The arm of a table lamp slides and turns in a post, arches over and carries the shade. Heights are from its lower end; "out" is toward the shade.

- It runs in a 12.4 mm bore, which reaches up to 150 mm when the arm is fully down. A 500 N side screw clamps it there.
- A plug with a 9.9 mm spigot, 15 mm long, is brazed into the lower end.
- A collar with a 12.1 mm bore sits from 150 to 159 mm and widens to 13.9 mm at 171 mm.
- The upper end is 211 mm high and 132 mm out. It points down and 20 degrees outward, into a 12.2 mm hole in the shade's yoke. A cord bushing with a 10 mm shank, 4.5 mm long, fits inside it.
- A 4.2 mm cord enters through a 6.8 mm hole from the back, square to the arch's plane within 5 degrees and falling 30 degrees outward. The hole's axis meets the arm's at 163 mm. Tilting the shade draws 14 mm of cord.
- Load: 0.6 kg, 155 mm out. Nothing above 320 mm. 3,000 a year.

The cord runs inside, so the arm is a tube: S355, 12 × 1.2 mm. The shade's 0.91 N m on a section modulus of 100 mm³ gives 9 MPa, so fit and cord room set the size, not strength.

The tube stays straight to 159 mm, clear of the bore at the lowest setting. It then arches through 120 degrees at 80 mm radius and turns 40 degrees more at 24 mm, two diameters, to point into the yoke. A single 80 mm arch could not turn that far and still end where the yoke is.

The 9.6 mm bore leaves the cord 5.4 mm of sideways room. Over 160 degrees of bend that stores 5.4 × 2.79 = 15 mm of slack, just over the 14 mm drawn.

Both ends are reamed to 10 mm, for the plug and the bushing. The cord hole is drilled through the collar after brazing. It lies near the neutral plane of the shade's bending load.

The part in CadQuery (millimetres):

```python
"""Arm. Heights here are from the table, with the lower end at z = 285; the shade is toward -x and the cord hole faces +y."""

import cadquery as cq

ARM_D = 12
ARM_WALL = 1.2
CLAMP_Z = 335
TEE_BELOW = 13
TEE_SOCKET = 8
STEM_TOP = CLAMP_Z - TEE_BELOW + TEE_SOCKET
ARCH_Z, ARCH_R, ARCH_ANGLE = 444, 80, 120
TIP_R, TIP_ANGLE, TIP_L = 24, 40, 5
ARM_SEAT_D = 10  # both ends of the tube are reamed
FERRULE_Z = 435
ENTRY_Z, ENTRY_TURN, ENTRY_DROOP, ENTRY_D = 13, 5, 30, 6.8  # the cord's way in, through the back of the collar (FERRULE)
BRANCH_L = 19
RAISE = 45
TAIL_SPIGOT = 15
TAIL_Z = STEM_TOP - RAISE


def bend(radius, angle):
    """The move along a bend of the tube, with z along the tube."""
    return (
        cq.Location((-radius, 0, 0))
        * cq.Location((0, 0, 0), (0, 1, 0), -angle)
        * cq.Location((radius, 0, 0))
    )


def on_arch(angle):
    """A place on the arch's centre line, with z along the tube."""
    return cq.Location((0, 0, ARCH_Z)) * bend(ARCH_R, angle)


def on_tip(angle):
    """The same on the tight bend at its end."""
    return on_arch(ARCH_ANGLE) * bend(TIP_R, angle)


def xz(place):
    """A place's point in the plane of the arm."""
    x, _, z = place.toTuple()[0]
    return x, z


FERRULE = cq.Location((0, 0, FERRULE_Z), (0, 0, 1), ENTRY_TURN)
BRANCH = cq.Location((0, 0, ENTRY_Z), (1, 0, 0), -90 - ENTRY_DROOP)
ENTRY = FERRULE * BRANCH
TIP = on_tip(TIP_ANGLE) * cq.Location((0, 0, TIP_L))

path = (
    cq.Workplane("XZ")
    .moveTo(0, TAIL_Z)
    .lineTo(0, ARCH_Z)
    .threePointArc(xz(on_arch(ARCH_ANGLE / 2)), xz(on_arch(ARCH_ANGLE)))
    .threePointArc(xz(on_tip(TIP_ANGLE / 2)), xz(on_tip(TIP_ANGLE)))
    .lineTo(*xz(TIP))
    .wire()
)
arm = (
    cq.Workplane("XY", origin=(0, 0, TAIL_Z))
    .circle(ARM_D / 2)
    .circle(ARM_D / 2 - ARM_WALL)
    .sweep(path)
)

tail_seat = cq.Workplane("XY", origin=(0, 0, TAIL_Z)).circle(ARM_SEAT_D / 2).extrude(TAIL_SPIGOT + 2)
tip_seat = cq.Workplane(cq.Plane(TIP)).circle(ARM_SEAT_D / 2).extrude(-(TIP_L - 0.2))
entry = cq.Workplane(cq.Plane(ENTRY)).circle(ENTRY_D / 2).extrude(BRANCH_L)

result = arm.cut(tail_seat).cut(tip_seat).cut(entry)
```
